- The last gear of a micro servo: it turns the user's arm and the position sensor together. 0.15 N m at stall, 15 N sideways at the arm, 200,000 a year.
- Heights are from the end of the sensor's steel shaft, 1.4 across, with a flat (1.1 left) from -2.3 up. At mid travel the flat faces straight away from the driving pinion; angles are from there. The shaft sets this gear's height.
- Driving pinion, 6.5 away: 7 teeth, module 0.45, 25°, shift +0.4, tip 4.3, clear teeth from -3.8 to -0.15. Ratio 21:7, backlash 0.04. Its wheel ends at -3.9.
- Another gear turns freely on the shaft below, top at -3.65.
- Cover: bearing bore 4.49 from 0.9 to 1.95; room radius 5.4.
- Stop blocks: radii 2.7 to 5.5, underside at 0, near edges at ±107° from mid travel. Travel 90° each way.
- Arm: 25-tooth spline, 4.3 over tips, 3.9 at roots, 3.2 long, end at 5.4; 2 mm tapping screw.
- Greased.

Wheel, journal, stop lug, spline and sensor socket all have to turn as one, so I mould them as one piece. Acetal suits it: the teeth see at most 49 MPa at stall against a yield of 65, and it runs well greased.

The wheel has 21 teeth on a 3.5 mm face. Under it a ring is cored 1.6 mm deep, because so thick a disc would sink. Three gates lie in dimples under the rim.

The socket is 0.04 mm tighter than the shaft, keyed by the flat, and bottoms on the shaft's end. The hub is set back 0.15 mm, so pressing the gear home can't clamp the one below.

Above the wheel, a 5.2 mm shoulder stays 0.15 mm under the cover, and the 4.4 mm journal has 0.09 mm of play. A 34° lug, 17° each side of centre, meets the blocks at exactly 90°.

The arm's screw gets a 1.6 mm pilot, 4.5 mm deep, which leaves 0.9 mm of solid floor over the socket.

The part in FreeCAD (millimetres):

```python
"""Output gear. Origin under the wheel, 3.65 below the end of the sensor's shaft.

The levels listed below count from the base of the case, where the shaft ends at 19.8.
"""

import math
import FreeCAD as App
import Part
from FreeCAD import Vector

bottom_h, middle_h, cover_h, tower_h = 3.6, 9.4, 5.5, 3.0
lower_seam = bottom_h
upper_seam = lower_seam + middle_h
deck_top = upper_seam + cover_h
tower_top = deck_top + tower_h
inside_r = 0.3
deck_t = 0.9
roof_t = 0.8
play = 0.15  # room round what must not rub or bottom
lead_in, bore_lead_in = 0.2, 0.1
fit = 0.05  # how far the spline's lead-in cuts below the roots
crush = 0.04  # of this gear on the potentiometer's shaft, on the diameter
tower_roof_z = tower_top - roof_t
deck_z = upper_seam - deck_t  # underside of the gear deck, over the motor
backlash = 0.04  # of each mesh, taken off its wheel
output_wheel = (21, 0.45, 25, 0.07, 10.48, 8.86)  # count, module, pressure_angle, shift, tip_d, form_d
face_1, face_2, face_3, output_face = 0.6, 0.9, 1.7, 3.5
hub_h = 0.1
gate_count = 3
rim_gate_r = 3.65
gate_dimple_d = 0.8
gate_dimple_depth = 0.3
wheel_gap, end_float = 0.25, 0.15  # between wheels that overlap; under the roof, on each axis, and over the second gear
wheel_2_z = deck_z + play
wheel_1_z = wheel_2_z + face_2 + wheel_gap
wheel_3_z = wheel_1_z + face_1 + 2 * hub_h
output_z = wheel_3_z + face_3 + wheel_gap
overall_h = 25.2
spline_d, spline_root_d, spline_l, spline_lead_in, spline_teeth = 4.3, 3.9, 3.2, 0.3, 25
journal_d = 4.4
arm_screw_hole_d, arm_screw_depth = 1.6, 4.5  # pilot for a 2 mm tapping screw
thrust_d = 5.2
lug_r, lug_sweep = 5.2, 34
output_core_r, output_core_depth = (1.8, 3.1), 1.6
pot_shaft_d, pot_shaft_flat, pot_flat_z, pot_shaft_top = 1.4, 1.1, 17.5, 19.8


def polar(r, angle, z=0):
    return Vector(r * math.cos(math.radians(angle)), r * math.sin(math.radians(angle)), z)


def gear_outline(teeth, toward):
    """Involute teeth with fully rounded roots. A wheel has a tooth toward its mate."""
    count, module, pressure_angle, shift, tip_d, form_d = teeth
    pressure, step = math.radians(pressure_angle), 360 / count
    base, foot, tip = module * count / 2 * math.cos(pressure), form_d / 2, tip_d / 2
    thickness = module * (math.pi / 2 + 2 * shift * math.tan(pressure)) - backlash

    def roll(r):
        return math.acos(base / r)

    def half(r):
        return math.degrees(thickness / (module * count) + math.tan(pressure) - pressure - math.tan(roll(r)) + roll(r))

    gap = math.radians(step / 2 - half(foot))
    root = foot * (math.cos(gap) - math.sin(gap) * math.tan(math.pi / 4 - (gap + roll(foot)) / 2))
    radii = [foot + (tip - foot) * k for k in (0, 0.15, 0.4, 0.7, 1)]
    edges = []
    for n in range(count):
        a = toward + step * n
        rising, falling = Part.BSplineCurve(), Part.BSplineCurve()
        rising.interpolate([polar(r, a - half(r)) for r in radii])
        falling.interpolate([polar(r, a + half(r)) for r in reversed(radii)])
        edges += [
            rising.toShape(),
            Part.Arc(polar(tip, a - half(tip)), polar(tip, a), polar(tip, a + half(tip))).toShape(),
            falling.toShape(),
            Part.Arc(polar(foot, a + half(foot)), polar(root, a + step / 2), polar(foot, a + step - half(foot))).toShape(),
        ]
    return Part.Face(Part.Wire(edges))


def bore(d, bottom, top):
    """A gear's bore, with its lead-in at the bottom."""
    hole = Part.makeCylinder(d / 2, top - bottom, Vector(0, 0, bottom))
    return hole.fuse(Part.makeCone(d / 2 + bore_lead_in, d / 2, bore_lead_in, Vector(0, 0, bottom)))


def coring(radii, depth):
    """The ring that is cored from under a thick wheel, between hub and rim."""
    ring = Part.makeCylinder(radii[1], depth).cut(Part.makeCylinder(radii[0], depth))
    return ring.makeFillet(inside_r, [e for e in ring.Edges if e.BoundBox.ZMin > depth - 0.01])


def gate_dimples(r):
    """A ring of dimples under a wheel, which take the scars of its gates."""
    return Part.makeCompound([
        Part.makeCylinder(gate_dimple_d / 2, gate_dimple_depth, polar(r, n * 360 / gate_count))
        for n in range(gate_count)
    ])


def flatted_shaft(d, across_flat, length):
    """The potentiometer's shaft, or its socket in the output gear."""
    beyond_flat = Part.makeBox(d, d, length, Vector(across_flat - d / 2, -d / 2, 0))
    return Part.makeCylinder(d / 2, length).cut(beyond_flat)


height, shoulder, step = overall_h - output_z, tower_roof_z - end_float - output_z, 360 / spline_teeth

# The maker's own spline, for the arm that comes with the model, with a lead-in at its end
middle = (spline_d + spline_root_d) / 4
spline_z = height - spline_l
edges = []
for n in range(2 * spline_teeth):
    crest, a = (spline_d, spline_root_d)[n % 2] / 2, n * step / 2
    edges.append(Part.Arc(
        polar(middle, a - step / 4, spline_z), polar(crest, a, spline_z), polar(middle, a + step / 4, spline_z)
    ).toShape())
spline = Part.Face(Part.Wire(edges)).extrude(Vector(0, 0, spline_l))
corner = Part.Face(Part.makePolygon([
    Vector(spline_root_d / 2 - fit, 0, height),
    Vector(journal_d / 2, 0, height - spline_lead_in),
    Vector(journal_d / 2, 0, height),
    Vector(spline_root_d / 2 - fit, 0, height),
]))
spline = spline.cut(corner.revolve(Vector(0, 0, 0), Vector(0, 0, 1), 360))
journal = Part.makeCylinder(journal_d / 2, height - spline_l)

# Wheel, thrust shoulder and stop lug
wheel = gear_outline(output_wheel, 180).extrude(Vector(0, 0, output_face))
thrust = Part.makeCylinder(thrust_d / 2, shoulder)
lug = Part.makeCylinder(lug_r, shoulder - output_face, Vector(0, 0, output_face), Vector(0, 0, 1), lug_sweep)
lug = lug.rotated(Vector(0, 0, 0), Vector(0, 0, 1), -lug_sweep / 2)
gear = wheel.multiFuse([thrust, lug, journal, spline]).removeSplitter()

# Coring and gate dimples
gear = gear.cut(coring(output_core_r, output_core_depth))
gear = gear.cut(gate_dimples(rim_gate_r))

# The hub stands back from the second gear, which must turn freely under it
gear = gear.cut(Part.makeCylinder(output_core_r[0], end_float))

# Socket for the potentiometer's shaft: tight all round, keyed by its flat, and seated on its end
socket_d, key_z = pot_shaft_d - crush, pot_flat_z + 2 * play - output_z
gear = gear.cut(bore(socket_d, end_float, key_z))
gear = gear.cut(Part.makeCone(socket_d / 2, socket_d / 2 - 2 * lead_in, 2 * lead_in, Vector(0, 0, key_z)))
gear = gear.cut(flatted_shaft(socket_d, pot_shaft_flat - crush, pot_shaft_top - output_z))

# Pilot hole for the arm's screw
gear = gear.cut(Part.makeCylinder(arm_screw_hole_d / 2, arm_screw_depth, Vector(0, 0, height - arm_screw_depth)))
gear = gear.cut(Part.makeCone(
    arm_screw_hole_d / 2, arm_screw_hole_d / 2 + bore_lead_in, bore_lead_in, Vector(0, 0, height - bore_lead_in)
))

result = gear.removeSplitter()
Part.show(result)
```
